This cam turns a shaft's 120° swing into the straight travel of a gripper's two fingers, 2,000 a year. Each finger has a 4 mm roller, with 0.06 mm of play on its journal, which must move from 8 mm to 5 mm from the shaft's axis, the two always opposite, as the cam turns anticlockwise seen from the front. The shaft drives it with 0.131 N m through two flats 3.4 mm apart on a 5 mm journal, facing 60° and 240° from the line of the rollers when open; a 5.4 mm washer clamps it against the flats' steps, 0.2 mm ahead of the housing's floor, in a greased room 23.6 mm across and 2.9 mm deep.

At a rise of 1.51 mm a radian, rollers press on the track walls with up to 131/(2 × 1.51 × cos 17°) = 45 N, so the walls must be hard while the core stays tough. The cam is 16MnCr5: a turned disc, both tracks milled in one set-up, flats broached, then case hardened and ground to thickness.

The tracks are 4.1 mm wide, so a roller touches one wall at a time. Track and journal play together cost 0.08 mm at each end, so each spiral runs from 8.08 to 4.92 mm. It rises evenly, which keeps the force nearly the same along the stroke, and runs on 4° past both ends.

At 23 mm across, the rim outside the tracks is about 1.3 mm. The tracks' inner ends face the flats, where 1 mm of steel remains; beside the round part of the bore it would be under 0.3 mm. At 2.5 mm thick, the disc has 0.2 mm free on each side.

The model, in build123d:

```python
"""Cam."""

import math
from build123d import *

OPEN_WIDTH, CLOSED_WIDTH = 16, 10
SWING = 120
TRAVEL = (OPEN_WIDTH - CLOSED_WIDTH) / 2
FRONT_BORE = 5
PIN_JOURNAL_D = 1.94
PIN_ROLLER_D = 4
PIN_ROLLER_BORE = 2
TANG_WIDTH = 3.4
TANG_ANGLE = -SWING  # the flats face the tracks' inner ends
CAM_D = 23
CAM_THICKNESS = 2.5
CAM_BORE_PLAY = 0.02
TRACK_WIDTH, TRACK_OVERRUN = 4.1, 4
LOST_MOTION = (TRACK_WIDTH - PIN_ROLLER_D + PIN_ROLLER_BORE - PIN_JOURNAL_D) / 2


def polar(radius, angle):
    return radius * math.cos(math.radians(angle)), radius * math.sin(math.radians(angle))


def track_point(turn):
    """The middle of the right pin's track, where the pin lies once the cam has turned so far: a constant-rise spiral."""
    return polar(OPEN_WIDTH / 2 + LOST_MOTION - (TRAVEL + 2 * LOST_MOTION) * turn / SWING, -turn)


def cam_bore():
    """The cam's hole, with the two flats that drive it."""
    with BuildSketch() as sketch:
        Circle((FRONT_BORE + CAM_BORE_PLAY) / 2)
        Rectangle(TANG_WIDTH + CAM_BORE_PLAY, CAM_D, rotation=TANG_ANGLE, mode=Mode.INTERSECT)
    return sketch.sketch


def track_centre(steps=6):
    """Points along one track, from past the open end to past the closed end."""
    return [track_point(-TRACK_OVERRUN + (SWING + 2 * TRACK_OVERRUN) * k / steps) for k in range(steps + 1)]


with BuildLine() as spiral:
    Spline(*track_centre(12))
with BuildPart() as cam:
    with BuildSketch():
        Circle(CAM_D / 2)
        add(cam_bore(), mode=Mode.SUBTRACT)
        for turn in (0, 180):
            SlotArc(spiral.edge(), TRACK_WIDTH, rotation=turn, mode=Mode.SUBTRACT)
    extrude(amount=CAM_THICKNESS)

result = cam.part
```
